A small air slide needs a face to run on, with ports that send a signal to either end of a larger valve. The slide's foot is 10 x 10 mm with a hollow 7.2 mm across and 6 mm along its travel, and it rests 2 mm either side of centre along y. The part lies in an 84.2 x 32.2 mm pocket with 6.5 mm corners, in a 4.1 mm gap between a valve block below and the pocket's ceiling, which is open for 30 mm of its length at the middle. Supply air at up to 6 bar fills the pocket; it comes up through a 5 mm hole in the block at (12, -7) from the centre. The block leads the signals away in 1.5 mm wide channels, whose seal needs 4.5 mm between their edges. Spent air must leave upward through a 6.5 mm hole in the ceiling at (-32, 0). It must stay flat and resist wear through some 600 shifts a minute. 1,000 a year.

Wear and flatness settle the material: 420 stainless, milled, hardened, then ground and lapped to 4 mm. Ceramic would wear longer, at a higher price.

The plate is 84 x 32 mm, so the pocket locates it. Three 1.5 mm ports lie at y = -4, 0 and 4. With the slide at +2 its hollow joins the ports at 0 and 4, while the one at -4 lies 0.25 mm outside the foot, open to supply. At -2 the roles swap.

In one line the ports' channels would be only 2.5 mm apart, too close for the seal. So the middle port sits at x = -2.3 and the outer two at +2.3, which makes the gap 4.6 mm.

A 5 mm hole lets supply air up. Spent air returns through a 3 mm hole at (-32, 0). Round it, the top has a 1.1 mm deep groove for an 8 x 1.5 O-ring. Supply air presses the ring inward, onto the groove's inner wall.

The part in CadQuery (millimetres):

```python
"""Pilot plate."""

import cadquery as cq

SEAL_GROOVE = 2.5
PORT_RING = (11, 1.1)
PORT_RING_BORE = 8
THROW = 4
POCKET_R = 6.5
PILOT_PORTS, PILOT_PORT_D, PILOT_FEED, PILOT_FEED_D = [(2.3, -THROW), (-2.3, 0), (2.3, THROW)], 1.5, (12, -7), 5
VENT = (-32, 0)
VENT_PORT = 3
BLOCK_L = 84
BLOCK_W = 32
PLATE_T = 4


plate = (
    cq.Workplane("XY")
    .box(BLOCK_L, BLOCK_W, PLATE_T, centered=(True, True, False))
    .edges("|Z")
    .fillet(POCKET_R)
)

plate = (
    plate.faces(">Z")
    .workplane(origin=(0, 0, PLATE_T))
    .pushPoints(PILOT_PORTS)
    .hole(PILOT_PORT_D)
    .pushPoints([PILOT_FEED])
    .hole(PILOT_FEED_D)
    .pushPoints([VENT])
    .hole(VENT_PORT)
)

# supply air presses this O-ring inward, onto the groove's inner wall
groove = (
    cq.Workplane("XY", origin=(*VENT, PLATE_T))
    .circle(PORT_RING_BORE / 2 + SEAL_GROOVE)
    .circle(PORT_RING_BORE / 2)
    .extrude(-PORT_RING[1])
)

result = plate.cut(groove)
```
